Air reaches a glove-mounted bellows through a rubber hose, 7 mm outside and 4 mm inside, and this fitting connects the two for good on the hose side. The bellows neck has a 7.8 mm bore, a 0.9 mm wall and ends 5 mm behind the middle of a steel ring with a 9.6 mm hole. Ahead of that datum, a slotted stop stands at 11 mm; the fitting must meet it when the bellows shortens by 4 mm. An elastomer cover lies under the fitting, its flat top 8.8 mm below the axis, from 2 to 15 mm behind the datum. The hose may be tugged with 20 N, which the soft neck must not carry. Lines on neighbouring fingers are about 23 mm apart. Pressure runs from -80 to 130 kPa; 40,000 are made a year.

The tug decides the layout. A pad under the body reaches down 8.8 mm and is bonded to the cover, so the 20 N pull goes into the glove and not along the neck. Its face is about 22 mm², or 0.9 MPa in shear. The tug also tilts the fitting, and 20 × 8.8 / 12.5 = 14 N presses the neck's wall against the steel ring. Both are to be tested.

ABS bonds well, which both joints need. The hose sits in a socket 7 mm wide and 7 mm deep: 20 N on 154 mm² of wall is 0.13 MPa. A 13 mm bulb surrounds the socket and leaves room beside the next line. Its wall is 3 mm: ABS over about 3.5 mm sinks and may hold voids, and a 15.5 mm bulb would have 4.25 mm. The pad, left solid, would make 5.3 mm of ABS with the wall behind it. So a 1 mm slot runs across its middle, down to the bulb, and two ribs of 1.6 mm stand on the wall. The pad measures 4.4 mm along the hose, and the ribs' faces add up to the 22 mm² above; with 3.4 mm, the slot would leave only about 15 mm² to bond.

At the front, an 8.2 mm land squeezes the neck's wall by a fifth inside the ring, and an 8.8 mm barb keeps it on. A 7 mm nose meets the stop after 4 mm. Air passes through a 4 mm bore.

It is injection moulded in halves, with core pins from both ends and a bush over the land, so that no parting line crosses the seal.

The model, in CadQuery:

```python
"""Inlet. z = 0 is the middle of the steel ring; Z runs back to the hose, and X down to the cover."""

import cadquery as cq

BACK = 10  # a digit's back above the line of its side seams
CHAIN_Z = 21  # a chain's axis above the line of a digit
SHORT = 18
SEAT_D = 9.6
NECK = 5
SPIGOT_D = 8.2
AIR_D = 4
LAND, BARB_D, BARB_AT = 1, 8.8, 2.2  # the seamless land to each side of the ring's middle, and the barb that bites under the bead
NOSE_D, RESERVE = 6.2, 4  # two spigots run on inside a bellows and guide its folds; they butt so far past straight, which takes up the cloth's give
NOSE = (SHORT - RESERVE) / 2
BULB_D, BULB_L, FLARE, SOCKET = 13, 5.2, 3.5, 7  # an inlet's bulb, the cone before it, and the depth of its hose socket
RIM, RIM_GROOVE = 1.4, 0.5  # the bulb's rear rim, and the groove that sets it off
HEEL_PAD, HEEL_PAD_AT = (7.5, 4.4), 12.5  # width, length and place of the pad under an inlet, which takes the hose's pull off the soft neck
HEEL_SLOT = 1  # the slot across that pad, which leaves two ribs, so that no thick ABS lies behind it
SHEET = 1.21
STAND = CHAIN_Z - BACK  # ring above the foot's underside
COVER_T = 1
HOSE_D = 7


def spun(points):
    """A third number rounds that corner."""
    corners = [p[:2] for p in points]
    profile = cq.Sketch().polygon(corners + corners[:1])
    for r, z, radius in (p for p in points if p[2:]):
        profile = profile.reset().vertices(cq.selectors.NearestToPointSelector((r, z, 0))).fillet(radius)
    return cq.Workplane("XZ").placeSketch(profile.reset()).revolve(360, (0, 0), (0, 1))


def closed(outline):
    """The solid inside a half outline."""
    return spun([(0, outline[0][1]), *outline, (0, outline[-1][1])])


def spigot():
    """From the shoulder on which a neck stops, over the barb and the land in the ring, to the end of the nose."""
    r = SPIGOT_D / 2
    return [(r, NECK), (r, BARB_AT + 0.2), (BARB_D / 2, BARB_AT), (r, LAND), (r, -LAND), (NOSE_D / 2 + 0.4, -3.8), (NOSE_D / 2, -NOSE)]


def inlet_outline(length):
    bulb = length - BULB_L
    rim = [(BULB_D / 2, length - RIM - 2 * RIM_GROOVE), (BULB_D / 2 - RIM_GROOVE, length - RIM - RIM_GROOVE, RIM_GROOVE), (BULB_D / 2, length - RIM), (BULB_D / 2, length, 1)]
    out = spigot()[::-1] + [(SEAT_D / 2, NECK), (SEAT_D / 2, bulb - FLARE, 1.5), (BULB_D / 2, bulb, 3), *rim, (HOSE_D / 2 + 1, length)]
    return out, [(AIR_D / 2 + 0.2, out[0][1]), (AIR_D / 2, length - SOCKET), (HOSE_D / 2, length - SOCKET), (HOSE_D / 2 + 0.1, length - 0.5), (HOSE_D / 2 + 0.5, length)]


def heel_pad():
    """Its slot is cut deeper than the bulb's face, and the bulb fills it up to there."""
    height = STAND - SHEET - COVER_T
    return (
        cq.Workplane("YZ", origin=(0, 0, HEEL_PAD_AT))
        .placeSketch(cq.Sketch().rect(*HEEL_PAD).vertices().fillet(0.8).reset())
        .extrude(height, taper=1)
        .faces(">X")
        .workplane()
        .rect(2 * HEEL_PAD[0], HEEL_SLOT)
        .cutBlind(HOSE_D / 2 - height, taper=1)
    )


length = 15  # from the first ring to the inlet's end

out, inner = inlet_outline(length)
result = closed(out).union(heel_pad()).cut(closed(inner))
```
